At the tip of a welding robot's forearm, a belt turns the input shaft of the wrist's reducer. Design its pulley. Take the outer face of the shaft's 10 × 22 ball bearing as zero, outward positive. The 10 mm shaft ends at 10.2, with an M3 thread in its end and a 3 mm key from 1.8 to 9.8, its top 6.2 from the axis. A plate holding the bearing's outer ring has a 19.5 bore and ends at 1.5. The belt, HTD 3M and 9 wide, runs between 4.5 and 14; the motor's 20-tooth pulley turns 1.6 times faster and guards its inner edge. A cover stands at 18.5. Peak torque is 1 N m at up to 3,300 rpm. The pulley must also hold the bearing's inner ring on the shaft. Annual quantity 1,000.

Thirty-two teeth follow from the ratio. I turn the pulley from 6061 aluminium, mill the grooves, broach the keyway and anodise it against wear.

Its inner end does a second job. A nose only 12.4 mm across touches the bearing's inner ring, and the hub behind it stands 0.7 mm back, so nothing rubs on the seal or outer ring. At 17 mm the hub also turns freely inside the retaining plate.

The outer end is recessed 5 mm deep and 16 wide for a washer and M3 screw. The recess's floor stands 0.3 mm beyond the shaft's end, so the screw really clamps pulley and bearing ring instead of bottoming on the shaft. The key carries the torque.

A single flange, 34.8 mm across, guards the belt's outer edge. The pulley ends at 15.5, 3 mm short of the cover.

The model, in CadQuery:

```python
"""Bend pulley. Keyed, and drawn against the bearing's inner ring by an end screw.

The bearing's outer face, the brief's zero, lies at z = 74.5 here; outward is +z.
"""

import math
import cadquery as cq

B6900 = (10, 22, 6)
BELT_PITCH = 3
BELT_Y = 79
PULLEY_FACE = 9.5
GROOVE_D = 1.984
FLARE_D = 3.175
BEND_TEETH = (20, 32)
PULLEY_FLANGE = 1.5
BEND_KEY = (3, 8)
BEND_KEYWAY = (3.2, 6.4)
BEND_WASHER_Y = 85
BEND_HOUSING_Y = (58.2, 74.5)


def pulley_d(teeth):
    return round(teeth * BELT_PITCH / math.pi - 0.76, 2)


def pulley_grooves(teeth):
    """Pitch circle and diameter of the grooves' flared mouths, and of their round floors."""
    return [(pulley_d(teeth) + 2.1, FLARE_D), (pulley_d(teeth) - 0.5, GROOVE_D)]


def belt_teeth(body, teeth, start):
    for pitch_d, d in pulley_grooves(teeth):
        # Neighbouring mouths overlap, so every other groove is cut at a time.
        for first in (180 / teeth, 540 / teeth):
            grooves = (
                cq.Workplane("XY", origin=(0, 0, start))
                .polarArray(pitch_d / 2, first, 360, teeth // 2)
                .circle(d / 2)
                .extrude(PULLEY_FACE)
            )
            body = body.cut(grooves)
    return body


PULLEY_END = BELT_Y + PULLEY_FACE + PULLEY_FLANGE

# Radii and heights of the turned profile, with a lead-in chamfer on each outer corner
size = 0.3
bore, collar, hub, recess = B6900[0] / 2, 12.4 / 2, 17 / 2, 16 / 2
rim = pulley_d(BEND_TEETH[1]) / 2
flange = rim + 2.5
foot = BEND_HOUSING_Y[1]
step = foot + 0.7
flange_start = BELT_Y + PULLEY_FACE

BEND_PULLEY = [
    (bore, foot + size), (bore + size, foot),
    (collar - size, foot), (collar, foot + size),
    (collar, step),
    (hub - size, step), (hub, step + size),
    (hub, BELT_Y),
    (rim - size, BELT_Y), (rim, BELT_Y + size),
    (rim, flange_start),
    (flange - size, flange_start), (flange, flange_start + size),
    (flange, PULLEY_END - size), (flange - size, PULLEY_END),
    (recess + size, PULLEY_END), (recess, PULLEY_END - size),
    (recess, BEND_WASHER_Y),
    (bore + size, BEND_WASHER_Y), (bore, BEND_WASHER_Y - size),
]

wheel = cq.Workplane("XZ").polyline(BEND_PULLEY).close().revolve(360, (0, 0, 0), (0, 1, 0))

keyway = cq.Workplane("XY", origin=(0, 0, foot)).box(
    BEND_KEYWAY[1], BEND_KEY[0], PULLEY_END - foot, centered=(False, True, False)
)
wheel = wheel.cut(keyway)
wheel = belt_teeth(wheel, BEND_TEETH[1], BELT_Y)

result = wheel
```
